A strut is needed for the toggle of a locking hand clamp. Take its pivot as origin and x along the line to its far bearing point, 76.7 mm away.

- Pivot: a 6 mm rivet, turning freely.
- Far end: it pushes with 4.6 kN into a corner made by the flat end of a screw and the inside of a round-backed channel (radius 4.25 mm). Both lie 3.8 to 3.9 mm from the bearing point. The screw's axis leans 28 degrees to the strut.
- The strut leaves that channel through a slot 3.9 mm wide between curled lips and must not drop out when unloaded.
- Stop: a release lever pivots at (46.9, -23.4). Its top passes through (25, -10), falling rearward at 13 degrees. The strut rests on it when locked, and is lifted as the lever turns 11 degrees.
- Oiled, not sealed. One per clamp, 20,000 a year.

The 3.9 mm slot limits the thickness and buckling sets the least. Taken as 10 mm deep throughout, its least depth, a 3.5 mm strut buckles at 12 kN or more over its 76.7 mm; at 2.5 mm the same sum gives 4.5 kN, which leaves no margin over the load. So it is 3.5 mm C45, blanked in a progressive die and hardened.

The tail is rounded to 3.8 mm about the bearing point, so it can roll in the corner as the toggle moves and needs no pin. A peg, 4.2 mm across and 1.5 mm high, is half-sheared from one face near the tail. It makes the strut 5 mm thick there, too much for the slot, so the tail stays in.

The lug on the lower edge is a gentle rocker. The lever's nose rolls along it, first with more force and then with more movement. The pivot hole is 6.2 mm, wider than the sheet is thick, so it pierces cleanly.

The model, in FreeCAD:

```python
"""Toggle link."""

import math

import FreeCAD as App
import Part
from FreeCAD import Vector

PIVOT_A = Vector(0, -6.5, 0)  # moving root in the fixed handle
PIVOT_C = Vector(18.5, -31.5, 0)  # link in the moving handle
HANDLE_ANGLE = -12
HANDLE = App.Placement(PIVOT_A, App.Rotation(Vector(0, 0, 1), HANDLE_ANGLE))  # frame of the fixed handle and its grip
SCREW_Y = 15.5  # the screw's axis in that frame
TAIL_X = 91  # the link's tail on that axis, which locks the toggle 1.2 past its dead centre
PIVOT_D = HANDLE.multVec(Vector(TAIL_X, SCREW_Y, 0))
RIVET_D = 6
PIVOT_HOLE = RIVET_D + 0.2
LINK_T, TAIL_R = 3.5, 3.8
LINK_L = (PIVOT_D - PIVOT_C).Length
LUG = [(18, -5.6, 6), (25.4, -10.1, 32), (35, -12.2, 4)]  # a rocker: the lever's nose rolls along it, first with force and then with speed
LINK_TAIL = [(LINK_L - 2, -5.7, 6), (LINK_L + 8.3, 0.7, TAIL_R), (LINK_L - 2, 4.9, 8)]  # round about D
LINK_SIDE = [(-7, -7.1, 6.5), *LUG, (42, -9.2, 8), *LINK_TAIL, (25, 4, 40), (-7, 7.6, 6.5)]
PEG_AT, PEG_D, PEG_H = (LINK_L - 2.4, -0.4), 4.2, 1.5  # half-sheared peg behind the handle's lip


def profile(corners):
    """A face from corners (x, y, radius)."""
    points = [Vector(x, y, 0) for x, y, r in corners]
    arcs = []
    for i, (x, y, r) in enumerate(corners):
        corner = points[i]
        back = (points[i - 1] - corner).normalize()
        ahead = (points[(i + 1) % len(points)] - corner).normalize()
        half = back.getAngle(ahead) / 2
        length = r / math.tan(half)
        middle = (back + ahead).normalize() * (r / math.sin(half) - r)
        arcs.append((corner + back * length, corner + middle, corner + ahead * length))
    edges = []
    for i, arc in enumerate(arcs):
        edges.append(Part.LineSegment(arcs[i - 1][2], arc[0]).toShape())
        edges.append(Part.Arc(*arc).toShape())
    return Part.Face(Part.Wire(edges))


link = profile(LINK_SIDE).extrude(Vector(0, 0, LINK_T)).translated(Vector(0, 0, -LINK_T / 2))
link = link.cut(Part.makeCylinder(PIVOT_HOLE / 2, LINK_T + 2, Vector(0, 0, -LINK_T / 2 - 1)))
link = link.fuse(Part.makeCylinder(PEG_D / 2, PEG_H, Vector(*PEG_AT, LINK_T / 2)))
link = link.cut(Part.makeCylinder(PEG_D / 2, PEG_H, Vector(*PEG_AT, -LINK_T / 2)))

result = link
Part.show(result)
```
